The stern floor of a small survey boat is a 3.2 mm ASA skin. It carries two thrusters, two skegs and a cooling plate, and needs a part on its inside that spreads their loads. Datum: top edge of the transom on the centreline; x to starboard, y forward, in mm.

- Flat floor: x ±178, starting at y 24, where the transom's inner radius runs out, and ending at y 130. Recess walls at x 88 to 162 on each side reach in to y 28.
- Thruster backing plates, 32 x 60 with R4 corners, lie on top, centred at (±150, 74). Their M5 screws come from below on a 15 x 44 pattern.
- Thrust: 70 N either way, 78 below the skin.
- The cooling plate's pad, 123 x 65, rises through at (0, 77). It is held by M4 screws from below at (±28, 77 ±44.5) and (±73.5, 77 ±24); no water may pass them.
- A 5 mm skeg dowel comes up at (±90, 45).
- A bulkhead stands on it at y 112 to 115, and so do the ends of two stringers, 10 mm wide at x ±90, from y 109 forward.
- 120 a year.

The floor is ASA, so I use ASA too: it bonds with the same adhesive and expands alike. The part is flat, so it is routed from 8 mm sheet, the holes from below and the pockets from above.

Thrust gives 70 x 78 = 5.5 N m, or 124 N on each pair of screws 44 mm apart. The plate spreads that over 344 mm of floor. Pockets 1 mm deep, with 0.2 mm of play all round, locate the backing plates while their adhesive cures.

The thickness comes from the M4 screws. Their threaded inserts sit in blind holes 6.5 mm deep, which leave 1.5 mm closed above, so water can't follow a thread inside.

A 124 x 66 mm well clears the cooling pad by 0.5 mm. The aft edge lies at y 25 in the middle, to give the rear M4 screws some land, and steps forward to y 36 to clear the recesses. The front edge stops at y 128, just before the floor begins to fall away.

The model, in CadQuery:

```python
"""Stern doubler. Bonded on the flat of the stern, it spreads the loads of thrusters, skegs and heat plate, and carries the aft bulkhead and the stringers' ends.
x and y run from the brief's datum, z up from the part's underside."""

import cadquery as cq

BOND = 0.2
DOUBLER, DOUBLER_T, DOUBLER_POCKET = ((80, 25), (92, 36), (172, 36), (172, 128)), 8, 1  # its starboard corners
STRINGER_X = 90
INSERT_D = 5
DOWEL_YS = (45, 160)
DOWEL_HOLE = 5.1
PLATE_R = 4
THRUSTER_X = 150
THRUSTER_Y = 122
PYLON_BOLT_ZS = (28, 68)
BRACKET_SCREWS = (15, 44)
BRACKET_Y = THRUSTER_Y - sum(PYLON_BOLT_ZS) / 2
THRUSTER_PLATE = (32, 60, 10)
HEAT_Y = 77
HEAT_WELL = (124, 66, 8)  # width, length and corner radius of the opening in hull and doubler
HEAT_SCREWS = [(a * x, b * y) for x, y in ((28, 44.5), (73.5, 24)) for a in (-1, 1) for b in (-1, 1)]
HEAT_INSERT_DEEP = 6.5
CLEARANCE = {3: 3.4, 4: 4.5, 5: 5.5, 6: 6.6, 8: 9}


def oblong(y, width, length, radius, height):
    return (
        cq.Workplane("XY", origin=(0, y, 0))
        .box(width, length, height, centered=(True, True, False))
        .edges("|Z")
        .fillet(radius)
    )


def thruster_screws():
    return [(s * THRUSTER_X + x, BRACKET_Y + y) for s in (-1, 1) for x, y in bracket_screws()]


def on_stringers(ys):
    return [(s * STRINGER_X, y) for y in ys for s in (-1, 1)]


def heat_well():
    return oblong(HEAT_Y, *HEAT_WELL, DOUBLER_T)


def bracket_screws():
    return [(a * BRACKET_SCREWS[0] / 2, b * BRACKET_SCREWS[1] / 2) for a in (-1, 1) for b in (-1, 1)]


def doubler_blank():
    corners = [*DOUBLER, *((-x, y) for x, y in reversed(DOUBLER))]
    return cq.Workplane("XY").polyline(corners).close().extrude(DOUBLER_T).edges("|Z").fillet(10)


def doubler_pocket():
    """It locates a thruster plate."""
    return oblong(BRACKET_Y, *(size + 2 * BOND for size in THRUSTER_PLATE[:2]), PLATE_R, DOUBLER_POCKET)


doubler = doubler_blank().cut(heat_well())
for s in (-1, 1):
    doubler = doubler.cut(doubler_pocket().translate((s * THRUSTER_X, 0, DOUBLER_T - DOUBLER_POCKET)))

top = cq.Workplane("XY", origin=(0, 0, DOUBLER_T))
doubler = (
    doubler.copyWorkplane(top)
    .pushPoints(thruster_screws())
    .hole(CLEARANCE[5])
    .copyWorkplane(top)
    .pushPoints(on_stringers(DOWEL_YS[:1]))
    .hole(DOWEL_HOLE)
    .copyWorkplane(cq.Workplane("XY"))
    .pushPoints([(x, HEAT_Y + y) for x, y in HEAT_SCREWS])
    .circle(INSERT_D / 2)
    .cutBlind(HEAT_INSERT_DEEP)
)

result = doubler
```
